Each of the two moving tables in a bench robot carries a board holder, and this is the holder's floor. Make 400 a year, one design for left and right; the left one is turned half round. Origin: inner edge, mid-length, top face; x outward.

- Below: a table 190 × 150 mm, centred at x = 125, with M5 threads at x = 108, 142, y = ±32. Its top is 7.9 mm under the origin.
- On top at the inner edge: an upright plate, x = 0 to 7.9, y = ±98, with M3 threads in its foot at x = 4.5, y = 0, ±88.
- Two posts, x = 232 to 240, with M3 threads at x = 236, y = ±64, ±78.
- On the outer edge, x = 250: a hose bracket, two M3 screws 12 mm apart about y = 41.
- An air branch on an M4 stud at (243, 91).

It carries 10 kg at up to 5 m/s². A movable plate slides 1 mm above it, so nothing may stick up from the table screws.

A flat plate does it: 250 × 196 mm in 7.94 mm 6061, laser cut and then countersunk on the mill. The table supports it from x = 30 to 220, so only 30 mm overhangs at each side and bending is slight.

The four M5 screws go down into the table with flush heads. The seven M3 screws for the upright plate and the posts come from below, also countersunk, so the upright pieces need no flanges. They go in before the holder is set on its table.

A half turn swaps y for −y. I therefore repeat the bracket's edge threads at y = −41 and the air branch's thread at y = −91, and one plate serves both sides. The edge threads are M3, 7.5 mm deep, at mid-thickness, with about 2.5 mm of metal above and below. Four further M4 holes lie at x = 125 and 222, y = ±86.

The part in CadQuery (millimetres):

```python
"""Fixture base."""

import cadquery as cq


def pm(half, middle=0):
    """Two places, one to each side of a middle."""
    return (middle - half, middle + half)


PLATE_8 = 7.94
PITCH = {2.5: 0.45, 3: 0.5, 4: 0.7, 5: 0.8, 6: 1, 8: 1.25}
CLEARANCE = {2.5: 2.9, 3: 3.4, 4: 4.5, 5: 5.5, 6: 6.6, 8: 9}
STATION_X = 164
TABLE_Y = 248
TABLE_HOLES = (17, 32)
FIXTURE_X, FIXTURE_W, FIXTURE_HALF = 39, 250, 98
SPARE_HOLES_X, SPARE_HOLE_Y = (125, 222), 86
SIDE_SCREWS_Y = (-88, 0, 88)
ROD_Y = 71
POST_X = 232
POST_SCREW_Y = 7
SPLITTER_AT = (243, 91)
Y_CHAIN = (18, 16, 5, 5, 5, 4, 7)
Y_BEND_Y = 100
Y_BRACKET_HOLES = 6
Y_TOW_Y = Y_BEND_Y + (Y_CHAIN[5] + Y_CHAIN[6] - 0.5) * Y_CHAIN[0]


def tap(m, depth):
    """Blind threads, with the core hole two pitches deeper."""
    core = m - PITCH[m]
    core_depth = depth + 2 * PITCH[m]
    return (
        cq.Workplane("XY")
        .polyline([
            (0, 0),
            (0, m / 2),
            (-depth, m / 2),
            (-depth, core / 2),
            (-core_depth, core / 2),
            (-core_depth - 0.3 * core, 0),
        ])
        .close()
        .revolve(360, (0, 0), (1, 0))
    )


def countersink(workplane, places, m):
    """Clearance holes for ISO 10642 heads."""
    return workplane.pushPoints(places).cskHole(CLEARANCE[m], 2.24 * m, 90)


def make_fixture_base():
    base = (
        cq.Workplane("XY", origin=(0, 0, -PLATE_8))
        .box(FIXTURE_W, 2 * FIXTURE_HALF, PLATE_8, centered=(False, True, False))
        .edges("|Z")
        .fillet(1)
    )

    table_screws = [(x, y) for x in pm(TABLE_HOLES[0], STATION_X - FIXTURE_X) for y in pm(TABLE_HOLES[1])]
    base = countersink(base.faces(">Z").workplane(origin=(0, 0, 0)), table_screws, 5)

    side_screws = [(PLATE_8 / 2 + 0.5, y) for y in SIDE_SCREWS_Y]
    post_screws = [(POST_X + PLATE_8 / 2, y) for side in pm(1) for y in pm(POST_SCREW_Y, side * ROD_Y)]
    base = countersink(base.faces("<Z").workplane(origin=(0, 0, 0)), side_screws + post_screws, 3)

    thread = tap(3, 7.5)
    for side in pm(1):
        for y in pm(Y_BRACKET_HOLES, side * (Y_TOW_Y - TABLE_Y)):
            base = base.cut(thread.translate((FIXTURE_W, y, -PLATE_8 / 2)))

    plain_holes = [(SPLITTER_AT[0], y) for y in pm(SPLITTER_AT[1])]
    plain_holes += [(x, y) for x in SPARE_HOLES_X for y in pm(SPARE_HOLE_Y)]
    return base.faces(">Z").workplane(origin=(0, 0, 0)).pushPoints(plain_holes).hole(4)


result = make_fixture_base()
```
